Please design the metering plunger for our air-displacement pipettes: ten per machine, 5,000 a year, all alike.

It moves 64 mm through a fixed, greased O-ring, 4.5 x 1.2 mm, and must displace 1,000 µL of liquid, 12 µL for the air's stretch and something over to blow out. Volume must hold within 1 %, of which the plunger may use a quarter.

Heights from the cylinder's floor: at the bottom of the stroke the carrier's underside is at z 95.2, and the O-ring is at about z 92. The cylinder's bore is 4.8 mm. A slit PTFE ring, 3.8 mm inside and 3 mm wide, is to guide the lower end in it; steel must not touch steel. The carrier has a clearance hole for one M2.5 screw from above. The drive gives 20 N, 40 N at peak. The air may be humid.

For a given travel, volume depends on the plunger's diameter alone, because the seal stands still. 1,012 µL over 64 mm needs at least 4.49 mm. I choose 4.6 mm, which sweeps 1,064 µL, suits the 4.5 mm O-ring and leaves 0.1 mm all round in the bore.

The ends are turned from 304 stainless; then the rod is ground centreless to h5 and polished to Ra 0.2 for the seal. A 5 µm tolerance on 4.6 mm is 0.2 % of volume, within its share.

The length is 94.7 mm, 0.5 mm clear of the floor at the bottom. The PTFE ring's groove lies 3 to 6 mm from the nose. At the top of the stroke it is still about 21 mm below the O-ring, so it never crosses the seal in use. The nose tapers to 3.8 mm, to enter the O-ring without cutting it. The groove behind it has edges 0.4 mm high, and the O-ring must pass over them when it is fitted, before the PTFE ring goes in. Grinding leaves them sharp, and they could nick it, so they are rounded by 0.15 mm after grinding. The 0.25 mm of square flank below the rounding still holds the PTFE ring. The upper end has an M2.5 thread 7 mm deep, with 1 mm of wall round it.

The part in CadQuery (millimetres):

```python
"""Piston rod, nose down. z = 0 is its nose, which is 0.5 above the cylinder's floor at the bottom of the stroke."""

import cadquery as cq

PITCH = {1.6: 0.35, 2: 0.4, 2.5: 0.45, 3: 0.5, 4: 0.7, 5: 0.8}
RETAINER_T = 2
GLAND_PROUD = 0.2
RETAINER_TOP = GLAND_PROUD + RETAINER_T
HEAD_DISC_Z = 232
PLUNGER_D, PLUNGER_Z, PLUNGER_THREAD, PLUNGER_TAPPED, PLUNGER_NOSE = 4.6, 17.5, 2.5, 7, (3.8, 1.5)
RIDER = (3.8, 4.77, 3)
RIDER_Z = 3
GROOVE_EDGE = 0.15  # the groove's outer edges are rounded after grinding, to spare the O-ring that passes them
HEAD_SLIDE_Z = 302
HEAD_HOLDER_TOP = 40


def turned(profile):
    """Revolves a profile of (diameter, z) about z."""
    return cq.Workplane("XZ").polyline([(d / 2, z) for d, z in profile]).close().revolve(360, (0, 0, 0), (0, 1, 0))


def tapped(face, m, depth):
    """Blind threads, drilled three pitches deeper."""
    drill = m - PITCH[m]
    floor = face - depth - 3 * PITCH[m]
    return turned([(0, face), (m, face), (m, face - depth), (drill, face - depth), (drill, floor), (0, floor - 0.3 * drill)])


PLUNGER_L = round(HEAD_SLIDE_Z + HEAD_HOLDER_TOP + RETAINER_TOP - HEAD_DISC_Z - PLUNGER_Z, 2)


def plunger_section(d):
    """The outline at the diameter d, with the nose and the guide ring's groove."""
    (point_d, taper), (root, _, wide) = PLUNGER_NOSE, RIDER
    cone = round(taper * (d - point_d) / (PLUNGER_D - point_d), 3)
    return [(0, 0), (point_d, 0), (d, cone), (d, RIDER_Z), (root, RIDER_Z), (root, RIDER_Z + wide), (d, RIDER_Z + wide), (d, PLUNGER_L), (0, PLUNGER_L)]


plunger = (
    turned(plunger_section(PLUNGER_D))
    .edges("%CIRCLE")
    .filter(lambda e: e.radius() > PLUNGER_D / 2 - 0.01 and RIDER_Z - 0.01 < e.startPoint().z < RIDER_Z + RIDER[2] + 0.01)
    .fillet(GROOVE_EDGE)
    .cut(tapped(PLUNGER_L, PLUNGER_THREAD, PLUNGER_TAPPED))
)

result = plunger
```
